A wall-hung pump for photoresist in PGMEA solvent needs its left side closed over the motor and air valves, 1,500 a year, by a piece that comes off sideways for yearly service while the air hoses stay connected. With x inward from the frame's flat side, y up the wall from the pump head's lower face and z out from the wall, that side has M3 threads at (y, z) = (-10, 6.5), (-10, 61), (92.5, 72) and (123, 7.5), and a hose guide 2 mm proud of it fills y 15 to 88 from z = 51 to 76, with 5 mm corner radii nearest the wall. The piece also carries one edge of the rear cover, whose inner face runs at z = 74 from y = 101.3 to 127, slopes at 45° to y = 147.5 and then returns to the wall, with M3 screws at x = 5.2, at y = 106 and at z = 10.

The panel carries little load but must close the side, clear the hoses and hold the rear cover. I laser-cut and fold it from 1 mm 304 sheet: the steel resists the solvent, and 1,500 a year need no press tool.

The notch for the hose guide is open at the panel's outer edge and leaves 0.3 mm round the guide. The panel therefore slides off sideways past guide and hoses.

Three lips, 11 mm wide, fold inward under the cover's three faces. They are separate, with gaps at the two 45° corners, so each can be bent by itself. Two have 4.2 mm holes for press-in M3 nuts, because 1 mm of sheet would hold only two turns of an M3 thread.

Four 3.4 mm holes take the screws into the frame and the head. The edge nearest the wall stops at z = 0.5, so the panel doesn't keep the pump from lying flat on its mounting face.

CAD program (OpenSCAD, mm):

```openscad
// Left panel.

$fn = 96;
eps = 0.01;

CLEAR_3 = 3.4;  // clearance hole for M3
HEAD_L = 101;
BOTTOM_T = 13;
BLOCK_T = 9.5;
VALVE_T = 12.5;
TOP_T = 9.5;
Z_BOTTOM = 68.5;
Z_DISPENSE = Z_BOTTOM + BOTTOM_T;
Z_VALVE = Z_DISPENSE + BLOCK_T;
Z_FEED = Z_VALVE + VALVE_T;
Z_TOP = Z_FEED + BLOCK_T;
Z_HEAD = Z_TOP + TOP_T;
GUIDE_Y0 = 15;
GUIDE_Y1 = 88;
GUIDE_Z0 = 51;
GUIDE_R = 5;
COVER_T = 1;
FLANGE_Y = -16.5;
PANEL_Z0 = 0.5;
PANEL_Z1 = 76;
PANEL_STEP = 99;
PANEL_SCREWS = [[-10, 6.5], [-10, 61], [92.5, 72], [123, 7.5]];
// the panels' flanges, on which the rear cover lies
HOOD_Z = 74;
HOOD_Y = 147.5;
HOOD_SLOPE = 20.5;
LIP_W = 11;
LIP_SCREW = 6.2;
HOOD_TOP_SCREW = 106;
HOOD_REAR_SCREW = 10;
CLINCH_D = 4.2;

// Points of an arc about (u, v), from angle a0 to a1.
function arc(u, v, r, a0, a1, n = 24) =
    [for (i = [0 : n]) let (a = a0 + (a1 - a0) * i / n) [u + r * cos(a), v + r * sin(a)]];

// A rounded rectangle by its edges.
module patch(u0, u1, v0, v1, r) {
    translate([u0 + r, v0 + r])
        offset(r = r)
            square([u1 - u0 - 2 * r, v1 - v0 - 2 * r]);
}

// A sketch in the YZ plane, extruded along x.
module extrude_x(x0, x1) {
    translate([x0, 0, 0])
        rotate([90, 0, 90])
            linear_extrude(x1 - x0)
                children();
}

// A square bend and its leg. It starts at (y, z) on the sharp outer corner
// and runs along y, tilted toward the wall by slope; the leg points along x.
module flange(y, z, slope, length, t, height) {
    translate([0, y, z])
        rotate([-slope, 0, 0])
            rotate([0, -90, -90])
                linear_extrude(length)
                    polygon(concat(
                        [[-2 * t - eps, 0]],
                        arc(-2 * t, 2 * t, 2 * t, -90, 0),
                        [[0, height], [-t, height]],
                        arc(-2 * t, 2 * t, t, 0, -90),
                        [[-2 * t - eps, t]]
                    ));
}

// The left-hand blank: outer face on x = 0, three lips folded inward under the rear cover.
module side_panel() {
    t = COVER_T;
    bend = 2 * COVER_T;
    top_y = HOOD_Y - HOOD_SLOPE;
    rear_z = HOOD_Z - HOOD_SLOPE;
    mitre = bend * tan(22.5);
    gap = mitre + t / 2;
    slant = gap / sqrt(2);

    difference() {
        union() {
            extrude_x(0, t)
                difference() {
                    polygon(concat(
                        arc(FLANGE_Y + 1, PANEL_Z0 + 1, 1, 180, 270),
                        arc(HOOD_Y - bend - 1, PANEL_Z0 + 1, 1, 270, 360),
                        [[HOOD_Y - bend, rear_z - mitre], [top_y - mitre, HOOD_Z - bend]],
                        arc(PANEL_STEP + 0.5, HOOD_Z - bend + 0.5, 0.5, 270, 180),
                        arc(PANEL_STEP - 0.5, PANEL_Z1 - 0.5, 0.5, 0, 90),
                        arc(FLANGE_Y + 1, PANEL_Z1 - 1, 1, 90, 180)
                    ));
                    for (p = PANEL_SCREWS)
                        translate(p)
                            circle(d = CLEAR_3);
                }
            flange(HEAD_L + 0.3, HOOD_Z, 0, top_y - gap - HEAD_L - 0.3, t, LIP_W);
            flange(top_y + slant, HOOD_Z - slant, 45, HOOD_SLOPE * sqrt(2) - 2 * gap, t, LIP_W);
            flange(HOOD_Y, rear_z - gap, 90, rear_z - gap - 4.5, t, LIP_W);
        }
        translate([LIP_SCREW, HOOD_TOP_SCREW, HOOD_Z - t - eps])
            cylinder(d = CLINCH_D, h = t + 2 * eps);
        translate([LIP_SCREW, HOOD_Y - t - eps, HOOD_REAR_SCREW])
            rotate([-90, 0, 0])
                cylinder(d = CLINCH_D, h = t + 2 * eps);
    }
}

difference() {
    side_panel();
    extrude_x(-eps, COVER_T + eps)
        patch(GUIDE_Y0 - 0.3, GUIDE_Y1 + 0.3, GUIDE_Z0 - 0.3, Z_HEAD, GUIDE_R + 0.3);
}
```
